A steel plunger, 29.0 mm across, slides 13 mm inside a starter solenoid's coil and needs a guide that keeps it off the surrounding steel, where side pull would make it stick. Positions are from the mounting face, positive toward the coil's rear.
- Front support: steel case bore of 30.12 mm, from −9 to 6.1 mm, with a 0.6 mm chamfer at its front mouth.
- Coil bobbin: 30.3 mm bore, ending at 46 mm in a 45° countersink that opens to 32.4 mm. A wave spring at its front presses it against the core with about 70 N.
- Core: flat face at 46 mm, with a 29.0 mm pole reaching forward to 38 mm inside the guide.
- The guide must not shift along the axis under the plunger's friction.
- Any non-magnetic thickness between plunger and case weakens the magnet.
- Greased running, up to about 130 °C.
- Quantity: 50,000 a year.

The guide has to be non-magnetic, thin and smooth inside, and drawn brass tube is all three as bought. I take 30 × 0.4 mm. Its 29.2 mm bore gives the plunger 0.2 mm of play and is used as drawn, with no machining. The steel-to-steel gap at the case is then (30.12 − 29.0) / 2 = 0.56 mm a side, and a thicker wall would add to it directly.

The tube is sawn and deburred, and is 54.4 mm long once flared. It runs from the inner end of the case's mouth chamfer, at −8.4 mm, to the core's face at 46 mm, so it also surrounds the pole and lines up with it. The last 1.2 mm is flared outward at 45° into the bobbin's countersink. Trapped there between bobbin and core, it needs no glue or separate ring. Rearward the core stops it; forward the bobbin holds it with its spring's 70 N. The plunger drags it forward only on its return, when the current is off and there is almost no side pull, so the greased friction is far below that.

CAD program (OpenSCAD, mm):

```openscad
// Guide sleeve. Z runs rearward from its front end, which lies at -8.4 mm from the mounting face.

$fn = 96;

BOSS_H = 9;
BOSS_MOUTH = 0.6;
SEAT_Z = 46;
SLEEVE_D = 30;  // tube as drawn
SLEEVE_T = 0.4;
SLEEVE_BORE = SLEEVE_D - 2 * SLEEVE_T;
SLEEVE_Z = BOSS_MOUTH - BOSS_H;
SLEEVE_L = SEAT_Z - SLEEVE_Z;
FLARE = 1.2;  // the flared end is trapped between bobbin and core

bore = SLEEVE_BORE / 2;
outside = SLEEVE_D / 2;
end = SLEEVE_T * sqrt(2);

module sleeve() {
    rotate_extrude()
        polygon([
            [bore, 0],
            [outside, 0],
            [outside, SLEEVE_L - FLARE],
            [outside + FLARE, SLEEVE_L],
            [outside + FLARE - end, SLEEVE_L],
            [bore, SLEEVE_L - FLARE + end - SLEEVE_T],
        ]);
}

sleeve();
```
